In a model submarine, the propeller shaft runs in a pair of angular-contact bearings. Something must hold their outer rings in the housing, and it takes the whole thrust when the model drives ahead.

- Bearings: 47 mm outside. The outer ring stands 0.2 mm proud of the housing's end face.
- Housing: end face 70 mm across, with four M4 threads on a 58 mm circle.
- A shaft nut, 32 mm across and 6 mm long, turns in the middle.
- A turning coupling begins 11 mm beyond the ring's face. Nothing fixed may reach it, screw heads included.
- Thrust: 200 N in normal running, 550 N at most, when the coupling slips.
- Dry, inside a sealed container.
- Two a year.

A flat ring does this, so I laser-cut it from 4 mm aluminium and machine nothing. The 0.2 mm by which the bearing stands proud means the cover clamps the ring before it can meet the housing.

The 41 mm bore leaves a band 3 mm wide on the outer ring and clears the turning nut by 4.5 mm all round. The worst thrust acts about 7 mm inside the screw circle. Spread round the ring, that gives 550 × 7/(160 × 4²/6) = 9 MPa, so 4 mm is plenty. With 4 mm screw heads on top, the stack is 8 mm high and stays 3 mm short of the coupling.

The outside is 72 mm, which leaves nearly 5 mm of metal beyond the 4.5 mm screw holes.

CAD program (build123d, mm):

```python
"""Thrust cover."""

import math
from build123d import *

THRUST_COVER_PCD = 58
THRUST_COVER_T = 4
CLEARANCE = {2: 2.4, 2.5: 2.9, 3: 3.4, 4: 4.5, 5: 5.5, 6: 6.6, 8: 9, 10: 11}
UP = (Align.CENTER, Align.CENTER, Align.MIN)


def polar(r, angle):
    return r * math.sin(math.radians(angle)), r * math.cos(math.radians(angle))


def bolt_circle(pcd, count, first=0):
    return [polar(pcd / 2, first + 360 * k / count) for k in range(count)]


def holes(d, spots, z0, z1):
    """Holes along Z between two heights, in the part being built."""
    with Locations(*[(x, y, min(z0, z1)) for x, y in spots]):
        Cylinder(d / 2, abs(z1 - z0), align=UP, mode=Mode.SUBTRACT)


with BuildPart() as part:
    Cylinder(36, THRUST_COVER_T, align=UP)
    Hole(41 / 2)
    holes(CLEARANCE[4], bolt_circle(THRUST_COVER_PCD, 4), 0, THRUST_COVER_T)

result = part.part
```
